For a sewer crawler we need 600 rims a year for a 90 mm bonded rubber tyre that spans 48 to 66.5 mm from the vehicle's middle, measured along the axle. The axle offers a 10 mm shaft end from 47 to 60.5 mm, a 3 x 3 x 10 mm key centred at 53.5, a 16 mm hard washer on its shoulder up to 48.2, and an M5 bolt whose 20 mm cap bears at 61; a fixed boss 44 mm across ends at 46 mm. In the narrowest pipe, a 140 mm bore, the axle lies 3 mm below the pipe's centre, and nothing on the wheel may touch the wall except rubber. Peak torque is 5.2 N m.

The pipe's wall decides the outside shape. The rim is 52 mm across, and with a square outer corner at 66.5 mm it would reach 72.5 mm from the pipe's centre, which is 2.5 mm into the wall. A 10 mm bevel brings the metal edge in to a 16 mm radius, which leaves 0.85 mm, and rubber covers the bevel.

I turn it from aluminium billet and broach the keyway. The key presses on the hub with about 124 MPa at peak torque, which 6061 carries. A 16.6 mm recess at the back takes the hard washer, so the hub never bears on the axle's narrow shoulder.

At the front, a 22 mm recess, 5.5 mm deep, takes the bolt's cap. The back face starts at 47 mm, 1 mm clear of the fixed boss.

The part in build123d (millimetres):

```python
"""Small rim."""

from build123d import *

KEY = 3
KEY_IN_HUB = 1.4
STUB_D, WHEEL_SEAT, WHEEL_HUB = 10, 47, 14
SEAT_WASHER_D, SEAT_WASHER_T = 16, 1.2  # DIN 988
SMALL_OUT = 66.5
SMALL_RIM_R = 26
SMALL_RIM_BEVEL = 10


def outline(*corners, on=Plane.XY):
    """A face through corners (u, v); (u, v, c) is chamfered by c, and ("arc", u, v) lies on an arc between its neighbours."""
    points = []
    for k, corner in enumerate(corners):
        if len(corner) == 3 and corner[0] != "arc":
            here = Vector(*corner[:2])
            points += [here + (Vector(*other[:2]) - here).normalized() * corner[2] for other in (corners[k - 1], corners[(k + 1) % len(corners)])]
        else:
            points.append(corner if corner[0] == "arc" else Vector(*corner))
    edges = []
    for a, b, c in zip(points, points[1:] + points[:1], points[2:] + points[:2]):
        if isinstance(a, Vector):
            edges.append(Edge.make_line(a, b) if isinstance(b, Vector) else Edge.make_three_point_arc(a, b[1:], c))
    face = Face(Wire(edges))
    return on * (face if face.normal_at().Z > 0 else -face)


def turned(*corners):
    """Revolves a half section of (radius, z) about z."""
    revolve(outline(*corners, on=Plane.XZ), Axis.Z)


def keyway(bore, start, length):
    with Locations((0, 0, start)):
        Box(bore / 2 + KEY_IN_HUB, KEY, length, align=(Align.MIN, Align.CENTER, Align.MIN), mode=Mode.SUBTRACT)


def washer_recess():
    """A rim bears on the hardened washer that lies against the axle's shoulder."""
    r, floor = SEAT_WASHER_D / 2 + 0.3, WHEEL_SEAT + SEAT_WASHER_T
    return (STUB_D / 2, floor, 0.3), (r, floor), (r, WHEEL_SEAT, 0.3)


r, face = STUB_D / 2, WHEEL_SEAT + WHEEL_HUB
with BuildPart() as rim:
    turned(*washer_recess(), (SMALL_RIM_R, WHEEL_SEAT), (SMALL_RIM_R, SMALL_OUT, SMALL_RIM_BEVEL), (11, SMALL_OUT, 2), (11, face), (r, face, 0.3))
    keyway(STUB_D, WHEEL_SEAT, WHEEL_HUB)

result = rim.part
```
